The right front quarter of a robot vacuum's round top needs a glossy cover that service staff can pull off without tools. With the midpoint between the wheels and the inner cover's top face as datum, support ribs end 3 mm up; the 2 mm cover plate has slots 8.6 mm across and 1.8 fore and aft, centred 70 mm right and 60.85 ahead, 30 and 149.15, and 122 and 85.15. The panel meets its left neighbour on the centre line and a hinged lid 51 mm ahead of the axle, and makes room for a lidar turret of 78 mm, centred 56 mm ahead, and for a round-ended button pad of 36 x 17 mm, its length fore and aft, centred 129 mm ahead; a bumper lip with an inner radius of 166 mm and its top 2.6 mm up slides back 4 mm under its edge. Volume is 50,000 a year.

The panel is seen from above all day, so its top carries no screw heads or gate mark. ABS from a polished cavity gives the gloss without paint, and the gate hides in the seam toward the lid.

It is a flat plate, 2 mm thick, with a radius of 165 mm and its outer edge rounded by 1 mm. Its underside lies on the ribs, 0.4 mm above the bumper's lip, so the lip can slide beneath it. It stops 0.3 mm short of the seam line with the lid. An arc of an 89 mm hole clears the turret, and half a slot clears the buttons by 0.4 mm.

Three hooks, 8 mm wide and 1.04 thick, drop through the slots and catch under the cover. Their barbs are 0.45 mm with a sloping catch, so a firm pull frees them. Bending by about 0.4 mm over 5 mm strains them by some 2.5 %; repeated removal is to be tested. Sharp corners at the plate would about double this strain locally, and repeated bending would start cracks there; so both faces of each root have a radius of 0.5 mm, about half the hook's thickness. Slides in the mould form the barbs.

The part in build123d (millimetres):

```python
"""Right front panel.

The origin is on the floor between the wheels, 78 mm below the inner cover's top face; x points to the robot's left, y backward, z up.
The hooks are listed for the left panel, which is mirrored to give this one.
"""

from functools import cache
from math import acos, atan2, cos, hypot, radians, sin, tan
from build123d import *

DRAFT = 0.6
WALL = 2
HOOK_W, HOOK_T, BARB, BARB_RAMP = 8, 1.1, 0.45, 0.4
HOOK_ROOT_R = 0.5                                       # on both faces of a hook's root, where it bends most
BODY_R = 175
PANEL_R = 165
BELLY_Z, FLOOR_Z, COVER_Z, PANEL_Z = 10, 20, 76, 81      # undersides of bottom cover, chassis, top cover, panels
BELLY_TOP, FLOOR_TOP, COVER_TOP, PANEL_TOP = (z + WALL for z in (BELLY_Z, FLOOR_Z, COVER_Z, PANEL_Z))
FRONT_SEAM = -51
SEAM_GAP = 0.6
TURRET_Y = -56
TURRET_HOLE_D = 89
BUTTON_Y = -129
BUTTON_L = 36
BUTTON_W = 17
FRONT_HOOKS = [(70, -60, 1), (30, -150, -1), (122, -86, -1)]     # x, y, the way along y that the barb faces


def poly(*corners):
    """A closed outline through (x, y) corners; a third number rounds that corner."""
    face = Face(Wire.make_polygon([c[:2] for c in corners]))
    for x, y, r in (c for c in corners if len(c) > 2 and c[2] > 0):
        face = face.fillet_2d(r, [face.vertices().sort_by_distance((x, y, 0))[0]])
    return face if face.normal_at().Z > 0 else -face


def rect(x0, x1, y0, y1, r=0):
    return poly((x0, y0, r), (x1, y0, r), (x1, y1, r), (x0, y1, r))


def disc(d, x=0, y=0):
    return Face(Wire.make_circle(d / 2, Plane((x, y, 0))))


def merged(*faces):
    return faces[0].fuse(*faces[1:]).clean().faces()[0]


def lobes(*circles):
    """Circles (x, y, r) in a row, each joined to the next by its tangents."""
    faces = [disc(2 * r, x, y) for x, y, r in circles]
    for (x0, y0, r0), (x1, y1, r1) in zip(circles, circles[1:]):
        way, spread = atan2(y1 - y0, x1 - x0), acos((r0 - r1) / hypot(x1 - x0, y1 - y0))
        touch = lambda x, y, r, turn: (x + r * cos(way + turn), y + r * sin(way + turn))
        faces.append(poly(touch(x0, y0, r0, spread), touch(x0, y0, r0, -spread), touch(x1, y1, r1, -spread), touch(x1, y1, r1, spread)))
    return merged(*faces)


def stadium(length, width, x=0, y=0, upright=False):
    dx, dy = (0, (length - width) / 2) if upright else ((length - width) / 2, 0)
    return lobes((x - dx, y - dy, width / 2), (x + dx, y + dy, width / 2))


def pad(face, z0, z1, draft=DRAFT, on=Plane.XY):
    """The outline extruded from z0 to z1, narrowing by the draft as it goes."""
    solid = Solid.extrude(face.moved(Pos(0, 0, z0)), (0, 0, z1 - z0))
    if draft:
        sides = [f for f in solid.faces() if abs(f.normal_at().Z) < 0.01]
        solid = solid.draft(sides, Plane((0, 0, z0), z_dir=(0, 0, z1 - z0)), draft)
    return solid.moved(on.location)


def pad_x(face, x0, x1, draft=0):
    """A (y, z) outline extruded across."""
    return pad(face, x0, x1, draft, Plane.YZ)


def block(x0, x1, y0, y1, z0, z1, r=0, draft=DRAFT):
    return pad(rect(x0, x1, y0, y1, r), z0, z1, draft)


def box(x0, x1, y0, y1, z0, z1, r=0):
    return block(x0, x1, y0, y1, z0, z1, r, 0)


def peg(x, y, z0, z1, d, draft=DRAFT, on=Plane.XY):
    """A round post, d across at z0."""
    start = Plane((x, y, z0), z_dir=(0, 0, z1 - z0))
    height = abs(z1 - z0)
    solid = Solid.make_cone(d / 2, d / 2 - height * tan(radians(draft)), height, start) if draft else Solid.make_cylinder(d / 2, height, start)
    return solid.moved(on.location)


def rod(x, y, z0, z1, d, on=Plane.XY):
    return peg(x, y, z0, z1, d, 0, on)


def turned(*profile, arc=None):
    """An (r, z) profile revolved about z: all round, or between two angles from straight ahead."""
    start, end = arc or (180, 540)
    return Solid.revolve(poly(*profile).moved(Plane.XZ.location), end - start, Axis.Z).rotate(Axis.Z, start - 90)


def common(solid, *others):
    for other in others:
        solid = (solid & other).solids()[0]
    return solid


def cut(*solids):
    add(list(solids), mode=Mode.SUBTRACT)


def hook(x, y, way, root, catch):
    """A snap hook whose barb faces along y and catches at the level `catch`, on a ramp, so that it pulls off again; its foot is sunk in the plate, to round the root."""
    on = 1 if catch > root else -1
    foot = 2 * HOOK_ROOT_R
    sunk = root - on * foot
    return pad_x(poly((y + way * foot, sunk), (y + way * foot, root), (y - way * 0.06, root, HOOK_ROOT_R),
                      (y, catch), (y + way * BARB, catch + on * BARB_RAMP), (y + way * BARB, catch + on * (BARB_RAMP + 0.4)), (y - way * 0.3, catch + on * 2),
                      (y - way * (HOOK_T - 0.08), catch + on * 2), (y - way * HOOK_T, root, HOOK_ROOT_R),
                      (y - way * (HOOK_T + foot), root), (y - way * (HOOK_T + foot), sunk)), x - HOOK_W / 2, x + HOOK_W / 2)


def panel(y0, y1, x0=-PANEL_R):
    """A slice of the round top, with its outer edge eased."""
    top = turned((0, PANEL_Z), (PANEL_R, PANEL_Z), (PANEL_R, PANEL_TOP, 1), (0, PANEL_TOP))
    return common(top, box(x0 - (x0 == -PANEL_R), BODY_R, y0, y1, PANEL_Z - 1, PANEL_TOP + 1))


def turret_hole():
    return rod(0, TURRET_Y, PANEL_Z, PANEL_TOP, TURRET_HOLE_D)


@cache
def make_left_front_panel():
    with BuildPart() as front:
        add(panel(-BODY_R, FRONT_SEAM - SEAM_GAP / 2, SEAM_GAP / 4))
        cut(turret_hole(), pad(stadium(BUTTON_L + 0.8, BUTTON_W + 0.8, 0, BUTTON_Y, upright=True), PANEL_Z, PANEL_TOP, 0))
        add([hook(*spot, PANEL_Z, COVER_Z - 0.03) for spot in FRONT_HOOKS])
    return front.part


with BuildPart() as front:
    add(make_left_front_panel())
    mirror(about=Plane.YZ, mode=Mode.REPLACE)

result = front.part
```
